The elbow of a 6 kg robot arm turns on J3 and carries the forearm's roll drive, J4. Datum: J3 along y through the origin; J4 along x at z = 25, forward −x; mm.
- Fork faces: y = ±71.5.
- J3 reducer: seat y = −40, flange Ø107, pilot Ø86 × 10, ten M4 on Ø96; seal Ø110 × 8 outside it.
- Far side: bearing Ø78 × 10 from y = 50, seal Ø85 × 8 outside it.
- J4 reducer: seat x = −84, pilot Ø66 × 10, eight M3 on Ø74; seal Ø100 × 8 ahead. Forearm starts at x = −111, Ø120.
- J4 motor: 40 square at z = −30.5, x = −52 to 55, enters from behind.
- Rear cover: x = 62; M3 at (y, z) = (0, 68), (±42, 30), (±34, −22).
- Harness tie bracket: x = 62, inside the cover; M3 at (y, z) = (±6.5, 52.5).
- Stop stud: Ø5 shank at (−29, −65, −65) along (0.91, 0, −0.41), 12 kN.
- Buffer strikes the crown, x = −98 to −62: 8.5 kN.
- Splashes; 400 a year.

Two bored axes cross in one hollow body, so a sand casting in A356-T6 gives the shape and milling gives the seats. The mould parts at the middle plane; the stop's lug wouldn't draw from it, so a core shapes the gap between lug and chin. Walls are 5 mm round J4, 4.5 mm on the chin's flanks, and 6 to 7 mm round the far half of the barrel.

Across J3 the elbow is a barrel of 61 mm radius and 140 mm width, which leaves 1.5 mm to each fork face. The J3 reducer bolts to a 10 mm web and the J4 reducer to an 8 mm one. In front the body ends as a Ø120 nose, 1 mm short of the forearm. Below J4 it is drawn out to a chin for the motor, and a window in the rear lets motor and plate in.

The stops need more metal than the drives. The stud stands on a lug outside the barrel, with a buttress toward the J3 reducer's seat and a 4 mm blend at its root on the stud's side, which a crash puts in tension. That root is the most stressed place and is inspected after a crash. The crown is 11 mm thick where the buffer strikes.

The model, in CadQuery:

```python
"""Elbow."""

import math
import cadquery as cq

J4_RISE = 25  # J4 above J3
DRAFT = 1  # degrees; the casting parts at its middle plane, y = 0
WALL = 6
LEAD_IN = 0.5
MARK_LENGTH, MARK_WIDTH, MARK_DEPTH = 11, 1.5, 0.5  # index marks
SHORT_MARK = 7  # length of the one on the elbow's barrel
ELBOW_HALF, BARREL_R, BARREL_BLEND = 70, 61, 5
NOSE_X, NOSE_R, ELBOW_REAR, ELBOW_CAP = -110, 60, 62, 11
ELBOW_ROWS = [(NOSE_X, NOSE_R, 60), (-104, NOSE_R, 62), (-99, NOSE_R, 69), (-93, NOSE_R, 80), (-84, NOSE_R, 87.5), (-66, NOSE_R, 90),
              (18, NOSE_R, 90), (42, 57, 90), (ELBOW_REAR, 52.5, 88.5), (68, 50, 86.5), (71.5, 46.5, 83), (ELBOW_REAR + ELBOW_CAP, 41, 78)]  # x, radius above J4, depth below it

MOTOR_SHAFT = 8
J3_GEAR_FLANGE, J3_GEAR_PILOT = 107, 86  # diameters
J3_GEAR_BOLTS = (96, 10, 4)  # circle, count, thread
J4_GEAR_PILOT = 66
J4_GEAR_BOLTS = (74, 8, 3)
BELT_PITCH, BELT_TEETH, BELT_LENGTH = 3, 40, 231  # an HTD stage of 1:1
PITCH = {3: 0.5, 4: 0.7}
BEARING_OUTSIDE, BEARING_WIDTH, BEARING_Y = 78, 10, 50
BEARING_GRIP = 0.05  # of the link on the outer ring, on the diameter at 20 C
HUB_SEAL = 85
J3_SEAL = (80, 110, 8)  # shaft, outside, width
J4_SEAL = (80, 100, 8)
J3_SEAT = 40
J4_SEAT = -84
J4_MOTOR_Z = J4_RISE - (BELT_LENGTH - BELT_TEETH * BELT_PITCH) / 2
BUMPER = (10, 14, 5, 7)
BUMPER_FACE = 14
FOLD_SEAT = (71, -65, 246)
FOLD_LUG = (-59, -38, 10, 30)
FOLD_BLEND = 4
STRIKE_WALL = 11  # where a buffer stands or strikes
ELBOW_PAD = (-54, 17)
ELBOW_TIE_SCREWS = [(-6.5, 52.5), (6.5, 52.5)]
CAP_WINDOW = [(11, -42, 12), (0, J4_RISE, 35), (-11, -42, 12)]
CAP_SCREWS = [(0, 68), (-42, 30), (42, 30), (-34, -22), (34, -22)]
CHIN_POCKET = [(0, -45, 9), (15, -35, 7), (-15, -35, 7)]
ELBOW_WALL = 5
ELBOW_CLEAR = 30
COVER_BOSS = 8
FAR = 500
SLOPE = math.tan(math.radians(DRAFT))


def polar(r, angle):
    return r * math.cos(math.radians(angle)), r * math.sin(math.radians(angle))


def side(y):
    """The x-z plane at y."""
    return cq.Workplane("XZ", origin=(0, y, 0))


def across(x):
    """The y-z plane at x."""
    return cq.Workplane("YZ", origin=(x, 0, 0))


def block(x0, x1, y0, y1, z0, z1):
    return cq.Workplane("XY").box(x1 - x0, y1 - y0, z1 - z0, centered=False).translate((x0, y0, z0))


def rod_x(r, x0, x1, points):
    return across(x0).pushPoints(points).circle(r).extrude(x1 - x0)


def rod_y(r, y0, y1):
    return side(y0).circle(r).extrude(y0 - y1)


def outline(plane, circles):
    """Arcs about the circles (x, y, radius), joined by straight tangents; a negative radius is a hollow."""
    normals = []
    for (ax, ay, ra), (bx, by, rb) in zip(circles, circles[1:] + circles[:1]):
        normals.append(math.degrees(math.atan2(by - ay, bx - ax) - math.acos((ra - rb) / math.hypot(bx - ax, by - ay))))
    wire = plane
    for i, ((x, y, r), first, last) in enumerate(zip(circles, normals[-1:] + normals, normals)):
        sweep = (last - first) % 360 if r > 0 else -((first - last) % 360)
        start, middle, end = [(x + u, y + v) for u, v in (polar(r, first + sweep * k) for k in (0, 0.5, 1))]
        wire = wire.lineTo(*start) if i else wire.moveTo(*start)
        wire = wire.threePointArc(middle, end)
    return wire.close()


def oblong(x0, x1, y0, y1, r):
    return [(x1 - r, y0 + r, r), (x1 - r, y1 - r, r), (x0 + r, y1 - r, r), (x0 + r, y0 + r, r)]


def barrel(r, half):
    """A drafted drum about a lateral axis."""
    rim = r - half * SLOPE
    return cq.Workplane("XY").polyline([(0, -half), (rim, -half), (r, 0), (rim, half), (0, half)]).close().revolve(360, (0, 0), (0, 1))


def even(rows, count):
    """Rows at even steps on curves that never overshoot the given ones, for a fair loft."""
    steps = [math.hypot(b[0] - a[0], max(abs(v - u) for u, v in zip(a[1:], b[1:]))) for a, b in zip(rows, rows[1:])]
    rates = [[(v - u) / h for u, v in zip(a, b)] for a, b, h in zip(rows, rows[1:], steps)]
    slopes = [rates[0], *([2 * p * q / (p + q) if p * q > 0 else 0 for p, q in zip(a, b)] for a, b in zip(rates, rates[1:])), rates[-1]]
    out = []
    for i in range(count):
        s, k = i * sum(steps) / (count - 1), 0
        while k < len(steps) - 1 and s > steps[k]:
            s, k = s - steps[k], k + 1
        t, h = s / steps[k], steps[k]
        out.append([(1 + 2 * t) * (1 - t) ** 2 * a + t * (1 - t) ** 2 * h * p + t * t * (3 - 2 * t) * b + t * t * (t - 1) * h * q
                    for a, b, p, q in zip(rows[k], rows[k + 1], slopes[k], slopes[k + 1])])
    return out


def egg(x, r, deep):
    """The elbow across J4: round above the axis, drawn out to the chin below it."""
    points = []
    for a in range(180, 540, 10):
        down, y = polar(r + (deep - r) * max(math.cos(math.radians(a)), 0) ** 4, a)
        points.append(cq.Vector(x, y, J4_RISE - down))
    return cq.Wire.assembleEdges([cq.Edge.makeSpline(points, periodic=True, parameters=list(range(37)))])


def on_barrel(edge):
    """Whether a curved edge lies on the barrel's drafted face."""
    points = [edge.positionAt(t) for t in (0, 0.3, 0.5, 1)]
    return edge.geomType() == "BSPLINE" and all(abs(math.hypot(p.x, p.z) - (BARREL_R - abs(p.y) * SLOPE)) < 0.02 for p in points)


def turned(at, *points):
    """A cutter with the half section (radius, z) at each point of a workplane, whose z points out of the metal."""
    tool = cq.Workplane("XZ").polyline(points).close().revolve(360, (0, 0), (0, 1)).val()
    return at.eachpoint(lambda loc: tool.moved(loc), True)


def bore(at, d, depth):
    """A fit, with a lead-in."""
    r = d / 2
    return turned(at, (0, 0.1), (r + LEAD_IN + 0.1, 0.1), (r, -LEAD_IN), (r, -depth), (0, -depth))


def spot(at, d, above):
    """Clears a flat seat."""
    return at.circle(d / 2).extrude(above + 0.01)


def drilled(at, d, depth, drill, deep):
    """A hole that is finished to d after the drill."""
    return turned(at, (0, 0.01), (d / 2, 0.01), (d / 2, -depth), (drill / 2, -depth), (drill / 2, -deep), (0, -deep - 0.3 * drill))


def tap(at, d, depth):
    return drilled(at, d, depth, round(d - PITCH[d], 1), depth + 3 * PITCH[d])


def index_mark(plane, length=MARK_LENGTH):
    """A groove from the seam at the plane's origin along its x."""
    return cq.Workplane(plane).workplane(offset=-MARK_DEPTH).moveTo((length - 2) / 2, 0).rect(length + 2, MARK_WIDTH).extrude(MARK_DEPTH + 2)


J3_AT = cq.Plane((0, -J3_SEAT, 0), (1, 0, 0), (0, -1, 0))
J4_AT = cq.Plane((J4_SEAT, 0, J4_RISE), (0, 0, 1), (-1, 0, 0))
FOLD_BUMPER_AT = cq.Location((0, 0, 0), (0, 1, 0), -FOLD_SEAT[2]) * cq.Location((FOLD_SEAT[0], FOLD_SEAT[1], 0))  # on the elbow
NOSE_MARK = cq.Plane((NOSE_X, -NOSE_R, J4_RISE), (1, 0, 0), (0, -1, 0))
BARREL_MARK = cq.Plane((-BARREL_R + ELBOW_HALF * SLOPE, -ELBOW_HALF, 0), (0, 1, 0), (-1, 0, 0))


def fold_lug():
    """On the barrel, behind the near prong, with a buttress toward the reducer's seat; it carries the stud of the folded end."""
    (start, end, tip, root), y, foot, out = FOLD_LUG, FOLD_SEAT[1], BARREL_R - 3 * WALL - FOLD_SEAT[0], BUMPER_FACE / 2
    lug = outline(side(-ELBOW_HALF - y), [
        (foot + 2, 2 - root, 2), (out - 2, 2 - tip, 2), (out - 1, -1, 1), (-BUMPER[0] / 2, FOLD_BLEND, -FOLD_BLEND),
        (foot + out + 2, root - 3, 1), (foot + 1, FOLD_BLEND, 1),
    ]).extrude(-(end + ELBOW_HALF))
    slope = cq.Plane((out, start - y, 0), (0, 0, 1), (end - start, out + FOLD_SEAT[0] - BARREL_R + 2, 0))
    lug = lug.cut(cq.Workplane(slope).rect(FAR, FAR).extrude(FAR))
    return cq.Workplane(obj=lug.val().moved(FOLD_BUMPER_AT))


def elbow_skin():
    """Casting and rear cap in one."""
    skin = cq.Workplane(obj=cq.Solid.makeLoft([egg(*row) for row in even(ELBOW_ROWS, 40)]))
    return skin.union(barrel(BARREL_R, ELBOW_HALF)).edges().filter(on_barrel).fillet(BARREL_BLEND)


def elbow_body():
    return elbow_skin().cut(block(ELBOW_REAR, FAR, -FAR, FAR, -FAR, FAR)).union(fold_lug())


def elbow_room():
    """The elbow's hollow as cast, with its openings."""
    (y, z), boss = ELBOW_TIE_SCREWS[1], COVER_BOSS / 2 + 0.5
    tie_pad = oblong(-y - boss, y + boss, z - boss, CAP_SCREWS[0][1], boss - 1)
    nose = [(0, J4_RISE)]
    return (
        cq.Workplane(obj=cq.Solid.makeLoft([egg(x, r - ELBOW_WALL, deep - ELBOW_WALL) for x, r, deep in even(ELBOW_ROWS[4:9], 8)]))
        .intersect(block(J4_SEAT + 8, ELBOW_REAR - WALL, -FAR, FAR, -FAR, FAR))
        .union(rod_y(BARREL_R - WALL - 1, 0, ELBOW_HALF - WALL))
        .cut(rod_y(BARREL_R - 2, -ELBOW_CLEAR, -FAR))
        .cut(rod_y(HUB_SEAL / 2 + 4, BEARING_Y - 4, FAR))
        .cut(rod_x(4.5, ELBOW_REAR - 11, FAR, CAP_SCREWS))
        .cut(block(J4_SEAT, ELBOW_PAD[0], -ELBOW_PAD[1], ELBOW_PAD[1], J4_RISE + NOSE_R - STRIKE_WALL, FAR))  # where the J3 buffer strikes
        .union(outline(across(J4_SEAT - 3), CHIN_POCKET).extrude(14))
        .union(rod_x(MOTOR_SHAFT, J4_SEAT + 5, 0, [(0, J4_MOTOR_Z)]))  # round the end of the J4 motor's shaft
        .union(outline(across(ELBOW_REAR - WALL - 1), CAP_WINDOW).extrude(WALL + 9))
        .cut(outline(across(ELBOW_REAR - WALL), tie_pad).extrude(20))  # pad of the tie bracket
        .union(rod_y(J3_GEAR_FLANGE / 2 - 2, -ELBOW_HALF - 8, -J3_SEAT - 2))
        .union(rod_y(J3_GEAR_PILOT / 2 - 2.5, -ELBOW_HALF, 0))
        .union(rod_y(BEARING_OUTSIDE / 2 - 3, 0, ELBOW_HALF + 8))
        .union(rod_x(J4_SEAL[1] / 2 - 4, J4_SEAT - 2, NOSE_X - 8, nose))
        .union(rod_x(J4_GEAR_PILOT / 2 - 2.5, J4_SEAT + 12, J4_SEAT - 4, nose))
    )


def bolt_circle(plane, circle, count):
    """It straddles the x axis."""
    return cq.Workplane(plane).polarArray(circle / 2, 180 / count, 360, count)


def far_side(y):
    return cq.Workplane(cq.Plane((0, y, 0), (1, 0, 0), (0, 1, 0)))


elbow = elbow_body().cut(elbow_room())

ELBOW_CUTS = [
    # J4: seal seat, reducer seat, reducer pilot
    bore(cq.Workplane(cq.Plane((NOSE_X, 0, J4_RISE), (0, 0, 1), (-1, 0, 0))), J4_SEAL[1], J4_SEAL[2] + 1),
    spot(cq.Workplane(J4_AT), J4_SEAL[1] - 4, J4_SEAT - NOSE_X),
    bore(cq.Workplane(J4_AT), J4_GEAR_PILOT, 9),
    # J3: seal seat, reducer seat, reducer pilot
    bore(side(-ELBOW_HALF), J3_SEAL[1], J3_SEAL[2] + 1),
    spot(cq.Workplane(J3_AT), J3_GEAR_FLANGE + 1.6, ELBOW_HALF - J3_SEAT),
    bore(cq.Workplane(J3_AT), J3_GEAR_PILOT, J3_SEAT - ELBOW_CLEAR + 1),
    # seats of the seal and the support bearing in the far side
    bore(far_side(ELBOW_HALF), HUB_SEAL, ELBOW_HALF - BEARING_Y - BEARING_WIDTH - 0.2),
    bore(far_side(BEARING_Y + BEARING_WIDTH + 0.2), BEARING_OUTSIDE - BEARING_GRIP, BEARING_WIDTH + 0.2),
    # reducer screws
    tap(bolt_circle(J4_AT, *J4_GEAR_BOLTS[:2]), J4_GEAR_BOLTS[2], 8.5),
    tap(bolt_circle(J3_AT, *J3_GEAR_BOLTS[:2]), J3_GEAR_BOLTS[2], J3_SEAT - ELBOW_CLEAR + 0.5),
    # cap screws, tie bracket
    tap(across(ELBOW_REAR).pushPoints(CAP_SCREWS), 3, 7),
    tap(across(ELBOW_REAR).pushPoints(ELBOW_TIE_SCREWS), 3, 7),
    # J3 stop, reamed
    drilled(cq.Workplane(cq.Plane(FOLD_BUMPER_AT)), BUMPER[2], BUMPER[3] + 1, BUMPER[2] - 0.2, BUMPER[3] + 2),
    index_mark(NOSE_MARK),
    index_mark(BARREL_MARK, SHORT_MARK),
]
for tool in ELBOW_CUTS:
    elbow = elbow.cut(tool)

result = elbow
```
